We need the outer body of a rotor blade that turns clockwise seen from above. There are four per drone, 1,200 a year.

Datum: the blade's pivot, x toward the tip. The pivot is 38 mm from the shaft, and the rotor is 1,219 mm across. The root turns on an 11.8 mm bush between flat washers of 35 mm, 13.2 mm apart. A rubber ring, 20 by 26.5 mm and 3.5 mm high, must press on the upper washer to brake the pivot.

A PA6-GF30 core lies inside and has to become one with your part. It takes about a third of the thickness, with an eye 32 mm across and 4.4 mm thick round the bush, a 6 mm wide tab to the root's free rim and six 3 mm pips that come out at the surfaces.

At 2,600 rpm the two blades lift 358 N, and each pulls outward with 4.4 kN. Expect rain, grit and sun.

The core settles much of this: moulding the same PA6-GF30 over it bonds the two, and 1,200 a year carries the mould. The skin is then nowhere much over 4 mm thick, so it cools without voids. The pips hold the core centred while the plastic flows.

The root is a boss 35 mm across and 13 mm thick, which leaves 0.2 mm of play between the washers. A groove 2.8 mm deep in its top lets the rubber ring stand proud and set the friction.

Just outside the boss the neck is filled out to an oval about 12 mm thick. A little over 300 mm² there puts the 4.4 kN at about 14 MPa, before bending. The width in plan grows to 85 mm at 130 mm out and falls to 15 mm at the tip. Pitch drops from about 15° to 8° as the speed rises outward. The tip lies some 21 mm above the root, so the outward pull takes part of the lift's bending.

The part in CadQuery (millimetres):

```python
"""Clockwise blade."""

import math
import cadquery as cq

PROP_D = 1219
PIVOT_X = 38
ROOT_D = 35
ROOT_T = 13
BUSH_D = 12
FRICTION_RING = (26.5, 20, 3.5)
RING_GROOVE = 2.8
BLADE_L, BLADE_LAND, CAMBER = PROP_D / 2 - PIVOT_X, 0.9, 0.06
BLADE_ROWS = [(11, 14, 0, -14, 0, 12.4, 0.3), (24, 18, 1, -20, -2, 12.4, 0.4), (45, 23, 3.5, -35, -9.5, 11, 0.8), (70, 29, 7, -51, -14, 9.6, 1), (130, 31, 11, -54, -11, 8.2, 1),
              (230, 28, 15.5, -48, -2, 7.5, 1), (350, 23, 19.5, -38, 7.5, 6.5, 1), (470, 17, 23, -29, 15, 5, 1), (535, 10, 24, -23, 19, 3.6, 1), (BLADE_L, -5, 22.5, -20, 20.5, 2.2, 1)]
FOIL = [(0, 0), (0.03, 0.62), (0.1, 0.92), (0.22, 1), (0.5, 0.72), (0.78, 0.26), (1, 0)]     # chord, share of the thickness
SPAR_SHARE, SPAR_EYE, SPAR_PIP = 0.34, (32, 4.4), 3       # its share of the thickness; its eye round the bush; the pips that centre it in the second mould
SPAR_TAB = 6      # its gate lies on a tab that comes out flush at the root's free rim, clear of skin, bush and washers
SPAR_PLAN = [(12, 9), (24, 15.5), (45, 20), (70, 25), (130, 27), (230, 24.5), (350, 19.5), (500, 10), (500, -1), (350, -15), (230, -25), (130, -31), (70, -33), (45, -25), (24, -16.5), (12, -9)]
SPAR_PIPS = [(110, 16), (110, -16), (230, 15), (230, -12), (350, 6), (470, 6)]


def eased(rows, count):
    """Rows at steps that are finest at both ends, on curves that pass through the given ones without overshoot."""
    xs = [r[0] for r in rows]
    rates = [[(v - u) / (b[0] - a[0]) for u, v in zip(a, b)] for a, b in zip(rows, rows[1:])]
    slopes = [rates[0], *([2 * p * q / (p + q) if p * q > 0 else 0 for p, q in zip(a, b)] for a, b in zip(rates, rates[1:])), rates[-1]]
    out = []
    for i in range(count):
        f = i / (count - 1)
        x = xs[0] + (xs[-1] - xs[0]) * (0.25 * f + 0.75 * f * f * (3 - 2 * f))
        k = min(sum(v <= x for v in xs), len(xs) - 1) - 1
        h = xs[k + 1] - xs[k]
        t = (x - xs[k]) / h
        out.append([(1 + 2 * t) * (1 - t) ** 2 * a + t * (1 - t) ** 2 * h * p + t * t * (3 - 2 * t) * b + t * t * (t - 1) * h * q for a, b, p, q in zip(rows[k], rows[k + 1], slopes[k], slopes[k + 1])])
    return out


BLADE_SECTIONS = 24


def camber_line(row, hand):
    x, y0, z0, y1, z1 = row[:5]
    camber = min(CAMBER * (y0 - y1), (z0 - z1) / 3)
    return [cq.Vector(x, -hand * (y0 + (y1 - y0) * c), z0 + (z1 - z0) * c + 4 * camber * c * (1 - c)) for c, _ in FOIL]


def blade_section(row, hand, share):
    mean, steps, (thick, power) = camber_line(row, hand), [math.sqrt(c) for c, _ in FOIL], row[5:]
    upper, lower = ([m + cq.Vector(0, 0, s * share * (BLADE_LAND + (thick - BLADE_LAND) * t ** power) / 2) for m, (_, t) in zip(mean, FOIL)] for s in (1, -1))
    return cq.Wire.assembleEdges([
        cq.Edge.makeSpline(upper, parameters=steps),
        cq.Edge.makeLine(upper[-1], lower[-1]),
        cq.Edge.makeSpline(lower, parameters=steps),
        cq.Edge.makeLine(lower[0], upper[0]),
    ])


def aerofoil(hand, share=1):
    sections = [blade_section(row, hand, share) for row in eased(BLADE_ROWS, BLADE_SECTIONS)]
    return cq.Workplane(obj=cq.Solid.makeLoft(sections))


def blade_root():
    """A solid boss, with the friction ring's groove in its top."""
    r, b, h = ROOT_D / 2, BUSH_D / 2, ROOT_T / 2
    inner, outer, floor = FRICTION_RING[1] / 2 - 0.4, FRICTION_RING[0] / 2 + 0.7, h - RING_GROOVE
    return (
        cq.Workplane("XZ")
        .polyline([(b, 0), (b + 0.1, h), (inner - 0.1, h), (inner, floor), (outer, floor), (outer + 0.1, h), (r - 0.15, h), (r, 0), (r - 0.15, -h), (b + 0.1, -h)])
        .close()
        .revolve(360, (0, 0), (0, 1))
    )


def spar_pips(hand):
    return (
        cq.Workplane("XY")
        .pushPoints([(x, -hand * y) for x, y in SPAR_PIPS])
        .circle(SPAR_PIP / 2)
        .extrude(30, both=True)
    )


def spar_web(hand):
    eye = cq.Workplane("XY").circle(SPAR_EYE[0] / 2).extrude(SPAR_EYE[1] / 2, both=True)
    return (
        cq.Workplane("XY")
        .polyline([(x, -hand * y) for x, y in SPAR_PLAN])
        .close()
        .extrude(30, both=True)
        .intersect(aerofoil(hand, SPAR_SHARE))
        .union(eye)
    )


def spar_tab():
    return cq.Workplane("XY").box(ROOT_D, SPAR_TAB, SPAR_EYE[1]).translate((-ROOT_D / 2, 0, 0))


def blade_body(hand):
    seat = cq.Workplane("XY").circle(ROOT_D / 2 - 2).extrude((ROOT_T + 1) / 2, both=True)
    return aerofoil(hand).cut(seat).union(blade_root())


hand = 1

result = (
    blade_body(hand)
    .cut(spar_web(hand))
    .cut(spar_tab())
    .cut(spar_pips(hand))
)
```
